- Removable cover over the wiring opening at the back of an operator console.
- Datum: the deck under the console, and the rear face of its column.
- The column is 240 mm wide outside, with square rear edges.
- The opening is 190 x 190 mm, from 30 to 220 mm above the deck.
- Behind it run the 230 V leads to and from the console's main isolator. The supply side stays live with the isolator off. The column is earthed.
- Threads: M4 nuts behind the column's two side walls, 12 mm in front of the rear face, at heights 31 and 219 mm.
- It keeps fingers and falling dust out, and comes off with one screwdriver.
- No load but handling. Dry indoor hall.
- Make 100 a year.

The threads sit in the column's side walls, so the cover is a shallow U that reaches round the column. Two bends in 2 mm DC01 make it, and the bends also keep the panel from drumming.

Inside it is 241 mm wide, 1 mm more than the column. The column's own 240 mm would leave no room for paint. Four coats of about 0.08 mm take 0.3 mm, and the bends' tolerance can take as much again, so the short, stiff legs would jam and scrape. The legs lap 20 mm onto the side walls and carry the four 4.5 mm screw holes, 8 mm from their edge. The web stands 2 mm off the rear face. That equals the inside bend radius, so the column's square edges don't foul the bends.

It is 238 mm high and starts 6 mm above the deck, which lets it come off without scraping the paint. It overlaps the opening by 24 mm above and below. But the 2 mm gap behind the web would let falling dust in along the top. A soft, self-adhesive foam strip, 10 mm wide and 5 mm thick, closes it inside the web along the whole top edge. The screws sit 15 mm from the web and draw each leg in by up to 0.5 mm, which bows the web's middle out by up to 0.5 / 15 x 240 / 4 = 2 mm. The strip still fills the 4 mm there, where one of 3 mm would leave a slit. Powder coating covers the cut edges. It would also insulate the cover from the earthed column, which is a shock hazard over 230 V leads. So a serrated lock washer goes under the head of one screw, where it bites through the paint and earths the cover through the screw and its nut. Switching the isolator off doesn't make the opening safe, as its supply side stays live. An electrical warning sign on the outside of the web says that the mains supply has to be disconnected before the cover comes off. Foam strip, lock washer and sign are fitted after painting, and the model leaves them out.

The model, in CadQuery:

```python
"""Console hatch. z is the height above the floor, with the deck at 850; x runs toward the rear, with the column's rear face at 232."""

import cadquery as cq

CLEAR = {3: 3.4, 4: 4.5, 5: 5.5, 6: 6.6, 8: 9, 10: 11, 12: 13.5}
SKIN_T = 2
COLUMN_X = (66, 232)
COLUMN_W = 240
HATCH_Z = (856, 1094)
HATCH_PLAY = 1  # over the column's width, for paint and the bends' tolerance


def rounded_block(depth, width, radius):
    """A block as tall as the hatch, from the flanges' free edges rearward, with its rear upright edges rounded."""
    return (
        cq.Workplane("XY", origin=(COLUMN_X[1] - 20, 0, HATCH_Z[0]))
        .box(depth, width, HATCH_Z[1] - HATCH_Z[0], centered=(False, True, False))
        .edges("|Z and >X")
        .fillet(radius)
    )


HATCH_SCREWS = [(COLUMN_X[1] - 12, z) for z in (HATCH_Z[0] + 25, HATCH_Z[1] - 25)]

# the foam strip, the lock washer and the warning sign are fitted after painting, and are not drawn
depth, width = 22, COLUMN_W + HATCH_PLAY  # inside the bent sheet
hatch = rounded_block(depth + SKIN_T, width + 2 * SKIN_T, 2 * SKIN_T).cut(rounded_block(depth, width, SKIN_T))

# each drill passes through both flanges
screw_holes = cq.Workplane("XZ").pushPoints(HATCH_SCREWS).circle(CLEAR[4] / 2).extrude(COLUMN_W, both=True)

result = hatch.cut(screw_holes)
```
